Under a cassette's right wall, this piece guides and latches the lower end of a swinging lock wire. Datum: the wire's upright axis, and the table, which it must not touch.

The wall is 12.6 mm wide, centred on the axis, and starts 21.5 mm in front of it. Its underside is at 6.2 up to 32.5 mm behind the axis, then at 4.1 up to 54.2. M3 threads, 5.5 deep, are 38 and 49 mm behind. Over the axis a 6 mm bore rises to 11.5 and holds a spring of 4.3 mm inside diameter.

The wire end is flat, 6.9 × 1.4, underside at 2.6, with a 3.2 mm eye. It ends 3.5 mm past the axis on one side. On the other it runs 15.5 mm out, then becomes round, 3.5 mm, down to 0.5, and turns up into a leg centred 30 mm out. From straight outboard, turning rearward, it parks at 81.5° and locks at 138°, swinging round the front. Parked, the leg stands in a groove in the wall's outer face. Lift is 2.2 mm. The locked wire pushes 38 N at the axis. 2,000 a year.

Post, detents and stop must agree closely with each other, so all are milled in one set-up from 6061-T6. The piece is then turned over, faced off and countersunk. Hard anodising resists the rubbing wire.

The underside stays 0.2 mm off the table. Two detents, 7.2 mm wide and 1.5 mm deep, have their floor at 2.6 mm, so the wire clears them within its 2.2 mm lift. Between them a stop rises to 6 mm, 0.2 mm below the wall. Even a fully lifted wire cannot pass over it and must go round the front.

The 3 mm post goes through eye and spring to the roof of the bore, where it props the free front end. At 38 N its shear is about 5 MPa. A bay cut through the side gives the round part of the parked wire its room. Two countersunk M3 screws hold the rear end.

The part in CadQuery (millimetres):

```python
"""Lock catch."""

import cadquery as cq

GROOVE_DEEP = 7.6
WEB = 5
SIDE_T = GROOVE_DEEP + WEB
CLEAR_D = {3: 3.4, 4: 4.5}
WIRE_D = 3.5
PARKED = 81.5  # direction of the arms from +x
LOCKED = 138  # just past centre, so that the frames press the wire against its stop
LOWER_ARM_Z = 2.25
LOCK_LIFT = 2.2
FLAT_L = 19
FLAT_T = 1.4
FLAT_BLEND = 4.2
SPRING_L = 7.5
SPRING_Z = LOWER_ARM_Z + WIRE_D / 2
SPRING_TOP = SPRING_Z + SPRING_L
NOSE_Z = SPRING_Z + LOCK_LIFT
CATCH_L, CATCH_TOE, CATCH_R, CATCH_CLEAR = 66, 12, 3.5, 0.2
POST_D = 3  # the post reaches the plate and props the toe
DETENT_W, DETENT_DEEP, DETENT_TAIL, DETENT_R = 7.2, 1.5, 4.5, 1.2
BAY_L, WEDGE_L = 21, 31  # room for the parked arm; the stop's reach behind the post
CATCH_SCREW_YS = (38, 49)
CONE_D = 6.72
CONE_SUNK = 0.1
DETENT_Z = SPRING_Z - FLAT_T
LAND_Z = DETENT_Z + DETENT_DEEP


def catch_outline(bottom, top):
    """The post stands at the origin."""
    bay = (
        cq.Workplane("XY")
        .center(CATCH_TOE + BAY_L / 2, DETENT_W / 2 - SIDE_T / 2)
        .rect(BAY_L, SIDE_T)
        .extrude(SPRING_TOP)
        .edges("|Z")
        .fillet(CATCH_R)
        .rotate((0, 0, 0), (0, 0, 1), PARKED)
    )
    return (
        cq.Workplane("XY", origin=(0, 0, bottom))
        .center(0, CATCH_L / 2 - CATCH_TOE)
        .rect(SIDE_T, CATCH_L)
        .extrude(top - bottom)
        .edges("|Z and <Y")
        .fillet(CATCH_R)
        .cut(bay)
    )


def detent_outline():
    """Room for the wire's flat end, lying along x."""
    length = FLAT_L + FLAT_BLEND
    return (
        cq.Workplane("XY")
        .center(length / 2 - DETENT_TAIL, 0)
        .rect(length, DETENT_W)
        .extrude(SPRING_TOP)
        .edges("|Z")
        .fillet(DETENT_R)
    )


def lands(top):
    outline = catch_outline(DETENT_Z, top)
    for angle in (PARKED, LOCKED):
        outline = outline.cut(detent_outline().rotate((0, 0, 0), (0, 0, 1), angle))
    return outline


wedge_room = cq.Workplane("XY").center(0, WEDGE_L / 2).rect(SIDE_T, WEDGE_L).extrude(SPRING_TOP)
wedge = lands(NOSE_Z - CATCH_CLEAR).solids(">Y").intersect(wedge_room)

post = (
    cq.Workplane("XY", origin=(0, 0, DETENT_Z))
    .circle(POST_D / 2)
    .extrude(SPRING_TOP - DETENT_Z)
)

underside = cq.Workplane(cq.Plane((0, 0, CATCH_CLEAR), (-1, 0, 0), (0, 0, -1)))

result = (
    catch_outline(CATCH_CLEAR, DETENT_Z)
    .union(lands(LAND_Z))
    .union(wedge)
    .union(post)
    .copyWorkplane(underside)
    .pushPoints([(0, y) for y in CATCH_SCREW_YS])
    .cskHole(CLEAR_D[3], CONE_D + 2 * CONE_SUNK, 90)
)
```
